A strap holds a patient's foot on a moving plate. We want the loop through which its free end is drawn and folded back.

The webbing is 35 mm wide and 1.5 mm thick. One end is folded round the loop and sewn, for good. The free end carries a 1 mm closing tab, so 2.5 mm in all has to pass, and patients with weak hands do the threading. If one strap takes the machine's whole 39 N m, 115 mm from the ankle axis, it pulls 340 N, half of that on each side of the foot; the loop sees 170 N.

It goes through the wash with the strap and lies near bare skin. 4,000 a year.

Bent wire makes this loop with no tool of its own and no sharp edges. Stainless stands the washing.

Inside it is 39 mm wide, 2 mm more than the webbing on each side, so the strap doesn't bunch in the corners. The 16 mm height lets the 2.5 mm tail through easily, past the sewn fold.

The wire's ends meet in the middle of one long side with a 0.2 mm gap, and aren't welded. That side lies in the sewn fold, which covers the joint. Each half then works as a cantilever: 85 N at about 12 mm from the corner is 1.04 N m, and on 3 mm wire (2.65 mm³) that is 390 MPa. Soft 304 yields near 200 and would open, so the wire is hard-drawn. The corners are bent to 4.5 mm on the centreline.

The part in CadQuery (millimetres):

```python
"""Foot ring."""

import cadquery as cq

FOOT_STRAP_W = 35
RING_D, RING_PLAY, RING_H, RING_R, RING_GAP = 3, 2, 19, 4.5, 0.2

x = FOOT_STRAP_W / 2 + RING_PLAY + RING_D / 2
d = RING_D

path = (
    cq.Workplane("XY")
    .moveTo(RING_GAP / 2, 0)
    .lineTo(x - RING_R, 0)
    .tangentArcPoint((x, RING_R), relative=False)
    .lineTo(x, RING_H - RING_R)
    .tangentArcPoint((x - RING_R, RING_H), relative=False)
    .lineTo(-x + RING_R, RING_H)
    .tangentArcPoint((-x, RING_H - RING_R), relative=False)
    .lineTo(-x, RING_R)
    .tangentArcPoint((-x + RING_R, 0), relative=False)
    .lineTo(-RING_GAP / 2, 0)
)

result = cq.Workplane("YZ", origin=(RING_GAP / 2, 0, 0)).circle(d / 2).sweep(path)
```
